Inside an upright exhaust silencer, two identical partitions 500 mm apart divide the shell into chambers, and the gas, at up to 550 °C and 0.05 bar, must pass down through both before it enters the tail pipe at the bottom. Measured from the silencer's axis, each partition fills the space between the tail pipe, 168 mm in outside diameter, and the shell, 417 mm inside, and keeps the pipe central. The free area should be at least twice the 20,800 mm² of the exhaust pipe, to keep the back pressure low, and with two silencers in a set 600 partitions are needed a year.

A flat disc does all of this, so I laser-cut it from 3 mm S235 and weld it in.

It is 416.7 mm across with a 168.3 mm hole. That leaves 0.15 mm a side at both shell and tail pipe: it slides into place, centres the pipe, and the gaps are small enough to weld.

Six holes of 100 mm on a 147 mm radius give 6 x 7854 = 47,100 mm², or 2.3 times the pipe's area. They nearly fill the ring: 11 mm of metal remain outside them, 13 mm inside and 47 mm between neighbours.

The same part serves both places. Turned by 30 degrees, the second disc sets the middle of each hole opposite a bridge of the first, so that only slivers 24 mm wide stay open in a straight line for the sound.

Full gas pressure on a closed disc would be 5000 x 0.114 = 570 N, a light load for a plate held at both edges.

The part in build123d (millimetres):

```python
"""Silencer baffle."""

from build123d import *

EXHAUST_D = 168
SILENCER_D = 420
SILENCER_T = 1.5
SILENCER_END_T = 3
BAFFLE_HOLES = 6
BAFFLE_HOLE_D = 100
CUT = Mode.SUBTRACT
PIPE_HOLE = EXHAUST_D + 0.3

with BuildPart() as baffle:
    with BuildSketch():
        Circle(SILENCER_D / 2 - SILENCER_T - 0.15)
        Circle(PIPE_HOLE / 2, mode=CUT)
        with PolarLocations((SILENCER_D + EXHAUST_D) / 4, BAFFLE_HOLES):
            Circle(BAFFLE_HOLE_D / 2, mode=CUT)
    extrude(amount=SILENCER_END_T)

result = baffle.part
```
